In a servo's gearbox this wheel turns round a fixed turret and drives a steel pinion above it. z = 0 is the underside of its teeth.
- Driven by: a steel pinion, 11 teeth, module 0.3, shift +0.4, tip 4.1, 9.3 mm away, toothed from z = -0.55 to 1.65. Reduction about 4.6:1.
- Drives: a hardened pinion on the same axis. Its foot is a ring of tooth stubs 4.07 across, from z = 3.75 to 5.5, to be joined for good. That foot must run on the turret's top at 3.7; the wheel must not touch the turret.
- Turret: 7 mm across up to z = 3.1, then 4.6 up to 3.7.
- Neighbours: a 15.6 mm wheel below, top at z = -0.55. A 6.35 mm pinion, 9.3 mm away, starts at 1.7. A large wheel passes over at 7.15.
- Load: 0.25 N m at stall, 910 rpm.
- Greased; 100,000 a year.

The teeth have to be low and the pinion high, with a turret between them, so the wheel takes the shape of a hat.

The rim has 51 teeth at module 0.3, shifted by -0.4 to fit the 9.3 mm centres. It is 1.2 mm thick. At stall the driving pinion pushes with 0.25 N m / 7.65 mm = 33 N, and 33 / (1.2 x 0.3 x 0.4) gives 230 MPa at the roots. Brass yields at 310, so it holds, but a 0.8 mm rim would yield. The rim's top stays 0.5 mm under the neighbouring pinion.

The crown is 9.6 mm outside and 8 inside, which keeps 0.5 mm to the turret and 1.3 to that pinion. Its roof runs from z = 3.9 to 5.5. The pinion's hard stubs are pressed into a 4 mm hole there and bite 0.035 mm a side. They stand 0.15 mm out below the roof, so steel runs on the turret and the roof stays clear.

It is turned from bar from both sides, then hobbed.

The model, in CadQuery:

```python
"""Second wheel. A hat that sits over the fixed turret."""

import math
import cadquery as cq

MODULE, TEETH, SHIFT, TIP_D, BACKLASH, PRESSURE_ANGLE = 0.3, 51, -0.4, 15.6, 0.05, 20
EDGE = 0.15
SECOND_WHEEL_T, HAT_D, HAT_H, HOLLOW_D, HOLLOW_H, SECOND_SEAT_D = 1.2, 9.6, 5.5, 8, 3.9, 4


def polar(r, angle):
    return r * math.cos(angle), r * math.sin(angle)


def flank():
    """Radius and half angle of a tooth, from root to tip, along its involute."""
    pressure = math.radians(PRESSURE_ANGLE)
    pitch_r = MODULE * TEETH / 2
    base_r = pitch_r * math.cos(pressure)
    root_r, tip_r = MODULE * (TEETH - 2.5 + 2 * SHIFT) / 2, TIP_D / 2
    thickness = MODULE * (math.pi / 2 + 2 * SHIFT * math.tan(pressure)) - BACKLASH

    def half_angle(r):
        roll = math.acos(min(base_r / r, 1))
        return thickness / (2 * pitch_r) + math.tan(pressure) - pressure - math.tan(roll) + roll

    return [(r, half_angle(r)) for r in (root_r, (root_r + tip_r) / 2, tip_r)]


def teeth_sketch():
    """The toothed outline, with one tooth on +x."""
    side, pitch = flank(), 2 * math.pi / TEETH
    root_r, root_half = side[0]
    tip_r = side[-1][0]
    outline = cq.Workplane("XY").moveTo(*polar(root_r, -root_half))
    for k in range(TEETH):
        rising, falling = ([polar(r, k * pitch + way * half) for r, half in side] for way in (-1, 1))
        outline = (
            outline.threePointArc(rising[1], rising[2])
            .threePointArc(polar(tip_r, k * pitch), falling[2])
            .threePointArc(falling[1], falling[0])
            .threePointArc(polar(root_r, (k + 0.5) * pitch), polar(root_r, (k + 1) * pitch - root_half))
        )
    return outline.close()


hat = cq.Workplane("XY").circle(HAT_D / 2).extrude(HAT_H).faces(">Z").edges().chamfer(2 * EDGE)
hollow = cq.Workplane("XY").circle(HOLLOW_D / 2).extrude(HOLLOW_H)

wheel = (
    teeth_sketch()
    .extrude(SECOND_WHEEL_T)
    .union(hat)
    .cut(hollow)
    .copyWorkplane(cq.Workplane("XY", origin=(0, 0, HAT_H)))
    .cskHole(SECOND_SEAT_D, SECOND_SEAT_D + 2 * EDGE, 90)
)

result = wheel
```
